Upper body of a round pool robot, 50,000 a year, in sun and chlorine. Heights are from the floor, radii from the centre, angles from the wheel axle.

- Tray: rim radius 156.3 at height 52; lip radius 154.1 up to 58.
- Wheel-well linings: radius 46.4 about the axle, height 41, from 125 out.
- Screen: top at 60.6, to be held down.
- Dome: flange radius 107, top at 99, six 2.9 mm screws at radius 101 from 0°, Ø4.2 locating hole at 90°; above it, radius 86 with twelve feet of radius 22 centred at 83.5, from 15°.
- Four clips at 45°: 27 wide, Ø3.8 trunnions 37 over the tips, axis at radius 151, height 75.5.
- Handhold flap at 315°: hinge radius 116.6, height 103.8.
- Cord, Ø3.5: radius 127, 292°.
- Wheel sensor: radius 131, 0°, face at 94.5, screws ±8.5.
- Four colour strips: radii 145 to 151.

Lifting loads: 70 N at the handhold, 85 N at the cord. Suction must not bypass the floor inlets through the dome joint.

Sun and a visible surface point to ASA, and the many fixings to one moulding with a general wall of 3 mm. The side leans in by 0.7 mm over 41 mm, about 1° of draft.

The opening follows the dome's feet. A wall round it comes down onto the dome's flange, so the pump can't draw through that joint. Six bosses take the screws, and a peg sets the dome's angle.

The cord's Ø4.5 hole runs through a Ø10 boss. At 85 N the shear round it is 85 / (π × 10 × 3) = 0.9 MPa; bending of the top is the worse risk, so a rib ties the boss to the outer wall and the wall at the opening. The handhold has stub hinges at its sides only, which leaves its middle free for fingers.

Ten ribs inside reach down to hold the screen. At each clip the wall steps inward between two ribs. The trunnions snap through narrowed windows there, and a slit tongue in the sill acts as a detent. Each pocket needs a slide in the mould, and a lifter inside: the wall below the sill is flat and stands up to 0.7 mm further in than the curved wall above the pocket, so it would catch on the core.

CAD program (CadQuery, mm):

```python
"""Shell."""

import math
import cadquery as cq

DRAFT, RIB_DRAFT = 1, 0.6
WALL = 3
PILOT_D = 2.4
CLEAR_D = 3.3
BOSS_D = 6.6
BODY_R, SEAM_Z = 157.5, 52
CREASE_R, CREASE_Z = 156.8, 93
STRIP_OUT, STRIP_IN = (150.8, 99.8), (144.8, 103.6)  # radius and height of the accent strip's edges
STRIP_T, STRIP_GAP, STRIP_PEG_D = 1.6, 2, 3
STRIP_PEG_ANGLES = (-38, -13, 13, 38)
GROOVE_R, GROOVE_Z = 112, 108
TOP_CROWN, TOP_INNER = (128, 106.3), (84, 110)
SHELL_IN_R = BODY_R - WALL
SHELL_ARCH_R = 46.5
CORD_R = 127
CORD_ANGLE = 292
CORD_HOLE_D = 4.5
CORD_BOSS_D, CORD_BOSS_Z = 10, 98.5
DOME_SCREW_R, DOME_SCREW_ANGLE, DOME_PEG_ANGLE = 101, 0, 90
SCREEN_RIB_ANGLES = [quarter + a for quarter in (0, 180) for a in (24, 66, 90, 114, 156)]
CLIP_ANGLE, CLIP_W, CLIP_T = 45, 27, 2.4
CLIP_FACE_U = 157
CLIP_AXIS_U, CLIP_AXIS_Z = 151, 75.5
TRUNNION_D, TRUNNION_L = 3.8, 5
WINDOW_V = 16.8
WINDOW_H = 3.2
DETENT_W = 3
TONGUE_L = 13.5
TONGUE_T = 1.8
POCKET_W, POCKET_TOP_Z, POCKET_RIB_T = 27.8, 81.8, 2.1
POCKET_BACK_U = 152.2
FLAP_ANGLE = 315
FLAP_SPAN = 40.6
FLAP_OUT_R = 141
FLAP_T = 2
FLAP_AXIS_U, FLAP_AXIS_Z, FLAP_STUB_D, FLAP_KNUCKLE_D = 116.6, 103.8, 3.2, 5.2
FLAP_LUG_V = 41.2
FLAP_LUG_W = 4
FLAP_LEDGE_W = 2
DOME_WALL = 3
LOBES, LOBE_R, FOOT_R = 12, 83.5, 22
DOME_BASE_R, DOME_FLANGE_R, DOME_BOTTOM_Z = 86, 107, 96
DOWEL_D = 4
SENSOR_X = 131
SENSOR_Z = 89
SENSOR_H = 5.5
SENSOR_SCREW_Y = 8.5
LIP_R, LIP_Z = SHELL_IN_R - 0.4, 58
WELL_X = 125
SCREEN_T = 2.6
WHEEL_D = 82
AXLE_Z = WHEEL_D / 2


def polar(r, angle):
    return r * math.cos(math.radians(angle)), r * math.sin(math.radians(angle))


def lean(height, draft=DRAFT):
    """How far a drafted face moves over a height."""
    return abs(height) * math.tan(math.radians(draft))


def spot(r, angle):
    """A place at a radius and angle about Z, turned with the angle."""
    return cq.Location((0, 0, 0), (0, 0, 1), angle) * cq.Location((r, 0, 0))


def ring(r, count, start=0):
    """Evenly spaced places about Z."""
    return [spot(r, start + 360 / count * i) for i in range(count)]


def copies(body, places):
    """The body at each of the places."""
    return cq.Workplane().newObject([s.moved(p) for p in places for s in body.solids().vals()])


def outline(*corners):
    """A closed sketch through corners (x, y) or (x, y, radius)."""
    points = [c[:2] for c in corners]
    sketch = cq.Sketch().polygon([*points, points[0]])
    for x, y, *radius in corners:
        if radius:
            sketch = sketch.reset().vertices(cq.NearestToPointSelector((x, y, 0))).fillet(radius[0])
    return sketch.reset()


def spun(*corners, arc=360):
    """A body of revolution about Z from corners (r, z); a part of a turn lies evenly about +X."""
    body = cq.Workplane("XZ").placeSketch(outline(*corners)).revolve(arc, (0, 0, 0), (0, 1, 0))
    return body.rotate((0, 0, 0), (0, 0, 1), -arc / 2 if arc < 360 else 7)


def post(d, z0, z1, draft=RIB_DRAFT):
    """A round boss or cored hole: d across at z0, tapering toward z1."""
    height, start, way = abs(z1 - z0), cq.Vector(0, 0, z0), cq.Vector(0, 0, z1 - z0)
    if draft:
        return cq.Workplane(obj=cq.Solid.makeCone(d / 2, d / 2 - lean(height, draft), height, start, way))
    return cq.Workplane(obj=cq.Solid.makeCylinder(d / 2, height, start, way))


def seat(d, z0, z1, draft=RIB_DRAFT):
    """A drafted seat or spigot from z0 toward z1, that is d across in its middle."""
    return post(d + lean(z1 - z0, draft), z0, z1, draft)


def pilot(z0, z1):
    """A cored hole for a thread-forming screw, with its lead-in at z0."""
    return seat(PILOT_D, z0, z1).union(post(CLEAR_D, z0, z0 + math.copysign(0.5, z1 - z0), draft=45))


def block(plane, width, depth, height, draft):
    """A rectangular body that stands on a plane and tapers away from it."""
    base = cq.Workplane(plane).rect(width, depth)
    if not draft:
        return base.extrude(height)
    inset = 2 * lean(height, draft)
    return base.workplane(offset=height).rect(width - inset, depth - inset).loft(ruled=True)


def slab(x0, x1, y0, y1, z0, z1, draft=RIB_DRAFT):
    """A rectangular body of the given size at z0, tapering toward z1."""
    plane = cq.Plane(((x0 + x1) / 2, (y0 + y1) / 2, z0), (1, 0, 0), (0, 0, z1 - z0))
    return block(plane, x1 - x0, y1 - y0, abs(z1 - z0), draft)


def rib(thickness, *corners):
    """A rib in the XZ plane that hangs from above: that thick at its top, and thinner downward."""
    xs, zs = zip(*corners)
    body = cq.Workplane("XZ").polyline(corners).close().extrude(thickness, both=True)
    return body.intersect(slab(min(xs) - 2, max(xs) + 2, -thickness / 2, thickness / 2, max(zs) + 0.1, min(zs) - 0.1))


def rod(d, start, end):
    """A plain round between two points."""
    way = cq.Vector(*end) - cq.Vector(*start)
    return cq.Workplane(obj=cq.Solid.makeCylinder(d / 2, way.Length, cq.Vector(*start), way))


def arch(r, x0, x1):
    """A wheel arch from x0 to x1: round about the main axle, with drafted sides down to below the floor."""
    side, flare = polar(r, DRAFT), lean(AXLE_Z + 5)
    return (
        cq.Workplane("YZ", origin=(x0, 0, 0))
        .moveTo(side[0], AXLE_Z + side[1])
        .threePointArc((0, AXLE_Z + r), (-side[0], AXLE_Z + side[1]))
        .lineTo(-side[0] - flare, -5)
        .lineTo(side[0] + flare, -5)
        .close()
        .extrude(x1 - x0)
    )


def top_z(r):
    """Height of the shell's top face at a radius."""
    knots = [TOP_INNER, (GROOVE_R, GROOVE_Z), TOP_CROWN, STRIP_IN, STRIP_OUT]
    (r0, z0), (r1, z1) = next((a, b) for a, b in zip(knots, knots[1:]) if r <= b[0])
    return z0 + (z1 - z0) * (r - r0) / (r1 - r0)


def crown(drop=0):
    """The shell's gently curved top, lowered by drop, as profile corners from the outside in."""
    return [(TOP_CROWN[0], TOP_CROWN[1] - drop, 260), (GROOVE_R, GROOVE_Z - drop), (TOP_INNER[0], TOP_INNER[1] - drop), (0, TOP_INNER[1] - drop)]


SHELL_OUTSIDE = [(0, SEAM_Z), (BODY_R, SEAM_Z), (CREASE_R, CREASE_Z, 2), STRIP_OUT, STRIP_IN, *crown()]
SHELL_INSIDE = [(0, SEAM_Z), (SHELL_IN_R, SEAM_Z), (CREASE_R - WALL, CREASE_Z - 1.4, 2), (STRIP_OUT[0] - 1.2, STRIP_OUT[1] - 3.4), (STRIP_IN[0] - 1.4, STRIP_IN[1] - 3.2), *crown(WALL)]
STRIP_R, STRIP_Z = [(a + b) / 2 for a, b in zip(STRIP_OUT, STRIP_IN)]
STRIP_SPAN = 90 - math.degrees(STRIP_GAP / STRIP_R)
FLAP_LEDGE_Z = top_z(FLAP_OUT_R - 2) - FLAP_T - 0.3
FLAP_OPENING_Z = FLAP_AXIS_Z - 3.1
SILL_Z = CLIP_AXIS_Z - TRUNNION_D / 2 - 0.55


def strip_body(play, lift):
    """A quarter of the accent ring; with play and lift, its channel in the shell."""
    (r1, z1), (r0, z0) = STRIP_OUT, STRIP_IN
    r0, r1 = r0 + 0.15 - play, r1 - 0.15 + play
    slope = (z1 - z0) / (STRIP_OUT[0] - STRIP_IN[0])
    z0, z1 = [STRIP_Z + slope * (r - STRIP_R) for r in (r0, r1)]
    return spun((r0, z0 - STRIP_T), (r1, z1 - STRIP_T), (r1, z1 + lift), (r0, z0 + lift), arc=STRIP_SPAN + math.degrees(2 * play / STRIP_R))


def clip_pocket():
    """The pocket of one clip with its trunnion slots, open toward +X."""
    half, slot, far = POCKET_W / 2, TRUNNION_D / 2 + 0.15, BODY_R + 16
    tip, back, under = CLIP_W / 2 + TRUNNION_L + 0.3, POCKET_BACK_U - 0.6, SILL_Z - TONGUE_T
    front, low = CLIP_FACE_U - CLIP_T - 0.3, SEAM_Z - 4
    mouth = cq.Plane((front, 0, (low + POCKET_TOP_Z) / 2), (0, 1, 0), (1, 0, 0))
    room = block(mouth, POCKET_W, POCKET_TOP_Z - low, far - front, -DRAFT)
    room = room.union(slab(back, far, -half, half, SILL_Z, POCKET_TOP_Z, draft=0))
    for side in (1, -1):
        room = room.union(rod(2 * slot, (CLIP_AXIS_U, side * (half - 0.1), CLIP_AXIS_Z), (CLIP_AXIS_U, side * WINDOW_V, CLIP_AXIS_Z)))
        room = room.union(slab(CLIP_AXIS_U, far, *sorted((side * (half - 0.1), side * WINDOW_V)), CLIP_AXIS_Z - slot, CLIP_AXIS_Z + slot, draft=0))
        funnel = [(back - 0.6, WINDOW_H / 2), (back + 1.2, WINDOW_H / 2), (back + 3.6, slot), (far, slot)]  # the trunnion's tip snaps through it and then lies behind the wall
        corners = [(u, CLIP_AXIS_Z + h) for u, h in funnel] + [(u, CLIP_AXIS_Z - h) for u, h in reversed(funnel)]
        room = room.union(cq.Workplane("XZ", origin=(0, side * WINDOW_V, 0)).polyline(corners).close().extrude(-side * (tip - WINDOW_V)))
    room = room.union(slab(back - 0.6, far, DETENT_W / 2 - TONGUE_L, DETENT_W / 2 + 1.1, under - 1.1, under, draft=0))  # these slots free a tongue in the sill
    return room.union(slab(back - 0.6, far, DETENT_W / 2, DETENT_W / 2 + 1.1, under, SILL_Z + 0.1, draft=0))


def shell_body():
    """The shell as it stands on the robot."""
    half, roof = POCKET_W / 2, STRIP_OUT[1] - 2.6
    shell = spun(*SHELL_OUTSIDE).cut(spun(*SHELL_INSIDE))

    # the wall steps in behind each clip, between two ribs
    clips = ring(0, 4, CLIP_ANGLE)
    step = spun((POCKET_BACK_U + 0.6, SEAM_Z), (SHELL_IN_R + 0.8, SEAM_Z), (SHELL_IN_R + 0.6, CREASE_Z), (POCKET_BACK_U + 0.15, CREASE_Z + 2.5), arc=20)
    step = step.intersect(slab(140, 170, -half - 6.2, half + 6.2, CREASE_Z + 3, SEAM_Z - 1, draft=DRAFT))
    shell = shell.union(copies(step, clips))
    shell = shell.union(copies(slab(POCKET_BACK_U - 0.4, SHELL_IN_R, -half - 1, half + 1, CLIP_AXIS_Z - 2, SEAM_Z), clips))
    for side in (1, -1):
        clip_rib = rib(2.4, (POCKET_BACK_U, 63), (147, 71), (146.4, roof + 2.3), (149.4, roof), (153.4, 92), (153.4, 63))
        shell = shell.union(copies(clip_rib.translate((0, side * (half + POCKET_RIB_T / 2), 0)), clips))
        tip_room = slab(CLIP_AXIS_U - 3, POCKET_BACK_U + 0.1, *sorted((side * (WINDOW_V - 0.2), side * (half + 8))), SEAM_Z, CLIP_AXIS_Z + 2.5)
        shell = shell.cut(copies(tip_room, clips))  # room for the trunnion's tip
    shell = shell.cut(copies(clip_pocket(), clips))

    shell = shell.cut(copies(arch(SHELL_ARCH_R, WELL_X, BODY_R + 5), ring(0, 2)))

    # a wall round the opening seats on the dome's flange, so that the pump draws through the inlets
    lobes = ring(LOBE_R, LOBES, 180 / LOBES)
    shell = shell.union(copies(post(2 * FOOT_R + 5, GROOVE_Z - 0.5, DOME_BOTTOM_Z + DOME_WALL), lobes))
    shell = shell.cut(post(2 * DOME_BASE_R + 2.6, DOME_BOTTOM_Z + 2, 112))  # scalloped opening for the dome
    shell = shell.cut(copies(post(2 * FOOT_R + 1.1, DOME_BOTTOM_Z + 2, 112), lobes))
    shell = shell.cut(spun((GROOVE_R - 0.7, GROOVE_Z + 0.3), (GROOVE_R - 0.55, GROOVE_Z - 0.45), (GROOVE_R + 0.2, GROOVE_Z - 0.45), (GROOVE_R + 0.35, GROOVE_Z + 0.3)))

    shell = shell.cut(copies(strip_body(0.1, 1), ring(0, 4)))
    pegs = [spot(STRIP_R, quarter + a) for quarter in (0, 90, 180, 270) for a in STRIP_PEG_ANGLES]
    shell = shell.cut(copies(post(STRIP_PEG_D, STRIP_Z + 2, STRIP_Z - 5.5, draft=0), pegs))

    flap = [spot(0, FLAP_ANGLE)]
    opening = spun((GROOVE_R, FLAP_OPENING_Z), (FLAP_OUT_R, FLAP_OPENING_Z), (FLAP_OUT_R, 112), (GROOVE_R, 112), arc=FLAP_SPAN)
    shell = shell.cut(copies(opening, flap))
    tail_room = spun((GROOVE_R - 1.2, FLAP_OPENING_Z), (GROOVE_R + 1, FLAP_OPENING_Z), (GROOVE_R + 1, GROOVE_Z - 1.4), (GROOVE_R - 1.2, GROOVE_Z - 1.4), arc=FLAP_SPAN)
    shell = shell.cut(copies(tail_room, flap))  # room for the flap's tail
    ledge = FLAP_OUT_R - FLAP_LEDGE_W
    shell = shell.union(copies(spun((ledge, FLAP_LEDGE_Z), (FLAP_OUT_R + 1.5, FLAP_LEDGE_Z), (FLAP_OUT_R + 1.5, FLAP_LEDGE_Z - 1.8), (ledge, FLAP_LEDGE_Z - 1.8, 0.8), arc=FLAP_SPAN + 1), flap))
    for side in (1, -1):  # a knuckle and a stub at each side leave the opening free for a hand
        knuckle = rod(FLAP_KNUCKLE_D, (FLAP_AXIS_U, side * (FLAP_LUG_V + 0.25), FLAP_AXIS_Z), (FLAP_AXIS_U, side * (FLAP_LUG_V + 5), FLAP_AXIS_Z))
        stub = rod(FLAP_STUB_D, (FLAP_AXIS_U, side * (FLAP_LUG_V + 1), FLAP_AXIS_Z), (FLAP_AXIS_U, side * (FLAP_LUG_V - FLAP_LUG_W + 0.3), FLAP_AXIS_Z))
        shell = shell.union(copies(knuckle, flap)).union(copies(stub, flap))

    # a rib carries the cord's pull to both walls
    inner, low = DOME_FLANGE_R - 2.7, DOME_BOTTOM_Z + DOME_WALL + 0.3
    cord_rib = rib(2.2, (inner, top_z(inner) - 2), (inner, low), (CORD_R + 5, low), (SHELL_IN_R + 0.5, CREASE_Z - 5), (SHELL_IN_R + 0.5, CREASE_Z), (STRIP_OUT[0] - 1.4, roof), (STRIP_IN[0] - 1.4, STRIP_IN[1] - 2.4),
                   (CORD_R, top_z(CORD_R) - 2))
    shell = shell.union(copies(cord_rib, [spot(0, CORD_ANGLE)]))
    cord = [spot(CORD_R, CORD_ANGLE)]
    shell = shell.union(copies(post(CORD_BOSS_D, top_z(CORD_R) - 2, CORD_BOSS_Z), cord))
    shell = shell.cut(copies(post(CORD_HOLE_D, 110, CORD_BOSS_Z, draft=-RIB_DRAFT), cord))

    # bosses for the dome
    screws = ring(DOME_SCREW_R, 6, DOME_SCREW_ANGLE)
    shell = shell.union(copies(post(BOSS_D, top_z(DOME_SCREW_R) - 2, DOME_BOTTOM_Z + DOME_WALL), screws))
    shell = shell.cut(copies(pilot(DOME_BOTTOM_Z + DOME_WALL, top_z(DOME_SCREW_R) - 2), screws))

    # a peg sets the dome's angle to the wheels, as the dome carries the stops of the turning jet
    peg = [spot(DOME_SCREW_R, DOME_PEG_ANGLE)]
    shell = shell.union(copies(seat(DOWEL_D, top_z(DOME_SCREW_R) - 2, DOME_BOTTOM_Z - 0.5), peg))
    shell = shell.union(copies(post(DOWEL_D - 0.15, DOME_BOTTOM_Z - 0.5, DOME_BOTTOM_Z - 1.5, draft=30), peg))

    # bosses for the wheel sensor
    sensor = [cq.Location((SENSOR_X, y, 0)) for y in (SENSOR_SCREW_Y, -SENSOR_SCREW_Y)]
    shell = shell.union(copies(post(BOSS_D, top_z(SENSOR_X) - 2, SENSOR_Z + SENSOR_H), sensor))
    shell = shell.cut(copies(pilot(SENSOR_Z + SENSOR_H, top_z(SENSOR_X) - 2.4), sensor))

    # ribs that hold the screen down
    screen_rib = rib(2.2, (LIP_R - 4.5, LIP_Z + SCREEN_T), (SHELL_IN_R + 1, LIP_Z + SCREEN_T), (SHELL_IN_R + 0.5, CREASE_Z), (LIP_R - 5, roof))
    return shell.union(copies(screen_rib, [spot(0, a) for a in SCREEN_RIB_ANGLES]))


def make_shell():
    """Built with its clip pockets on the axes, as it lies in its mould."""
    return shell_body().rotate((0, 0, 0), (0, 0, 1), -CLIP_ANGLE)


result = make_shell()
```
